Four of these join the floor and roof plates of a robot's cabin, one near each corner, and hold its outer covers.

- The plates are 528 mm apart. Each meets an end with two M5 countersunk screws, 10 mm either side of the centre along the fore-and-aft line.
- Covers are held by M4 screws that run fore and aft on the centre line, from the front or the back, at 48, 108, 408 and 468 mm above the floor plate.
- An M4 bolt passes sideways through the centre at 283 mm, to hold a shelf.
- Room between a storage bin and the side cover: 30 mm across, but only 23 mm at the cover's light channel, 276 to 304 mm above the floor plate.
- A push of 64 N at roof height, in any direction, is shared by the four. The cabin should sway less than 3 mm.
- 8,000 a year are needed.

All four carry the same holes on the same lines, so one constant section serves, and at 8,000 a year its own extrusion die makes sense. The section is 30 x 15 mm in 6063-T6, with an 11 x 9 mm void in the middle. The solid parts beside the void take the M5 end threads, and the M4 cross threads get about 9 mm of metal on either side.

Sideways is the weak direction, with a second moment of 7,770 mm4. Held only at the floor, each post takes 16 N and bends 16 x 528³ / (3 x 70,000 x 7,770) = 1.4 mm, half the limit.

The cross threads run right through, so the same piece takes screws from the front or the back. It is sawn to 528 mm, then drilled and tapped in one jig.

The model, in CadQuery:

```python
"""Upright."""

import cadquery as cq

BOTH = (-1, 1)  # along y: the robot's left, then its right; along x: front, then rear
CLEAR = {3: 3.4, 4: 4.5, 5: 5.5, 6: 6.6, 8: 9}
CORE = {3: 2.5, 4: 3.3, 5: 4.2, 6: 5, 8: 6.8, 10: 8.5}
PITCH = {3: 0.5, 4: 0.7, 5: 0.8, 6: 1, 8: 1.25, 10: 1.5}
PLATE_T = 4
FLOOR_Z = 378
ROOF_Z = 910
UPRIGHT_L, UPRIGHT_W, UPRIGHT_VOID, UPRIGHT_PORT = 30, 15, 10, 10
FACE_SCREW_ZS, SIDE_SCREW_ZS, SHELF_SCREW_Z = (430, 850), (490, 790), 665


def tapped(body, face, points, d, depth):
    """Blind tapped holes: the thread, and the core hole four pitches deeper."""
    return (
        body.faces(face)
        .workplane(origin=(0, 0, 0))
        .pushPoints(points)
        .cboreHole(CORE[d], d, depth, depth + 4 * PITCH[d])
    )


UPRIGHT_Z, UPRIGHT_TAP = FLOOR_Z + PLATE_T, 14


length = ROOF_Z - UPRIGHT_Z
void = (
    cq.Workplane("XY")
    .box(UPRIGHT_VOID + 1, UPRIGHT_VOID - 1, length, centered=(True, True, False))
    .edges("|Z")
    .fillet(0.5)
)
upright = (
    cq.Workplane("XY")
    .box(UPRIGHT_L, UPRIGHT_W, length, centered=(True, True, False))
    .edges("|Z")
    .fillet(1)
    .cut(void)
)

ports = [(s * UPRIGHT_PORT, 0) for s in BOTH]
for end in ("<Z", ">Z"):
    upright = tapped(upright, end, ports, 5, UPRIGHT_TAP)

screws = (
    cq.Workplane("YZ")
    .pushPoints([(0, z - UPRIGHT_Z) for z in FACE_SCREW_ZS + SIDE_SCREW_ZS])
    .circle(4 / 2)  # M4
    .extrude(UPRIGHT_L / 2, both=True)
)
shelf_screw = (
    cq.Workplane("XZ")
    .center(0, SHELF_SCREW_Z - UPRIGHT_Z)
    .circle(CLEAR[4] / 2)
    .extrude(UPRIGHT_W / 2, both=True)
)

result = upright.cut(screws).cut(shelf_screw)
```
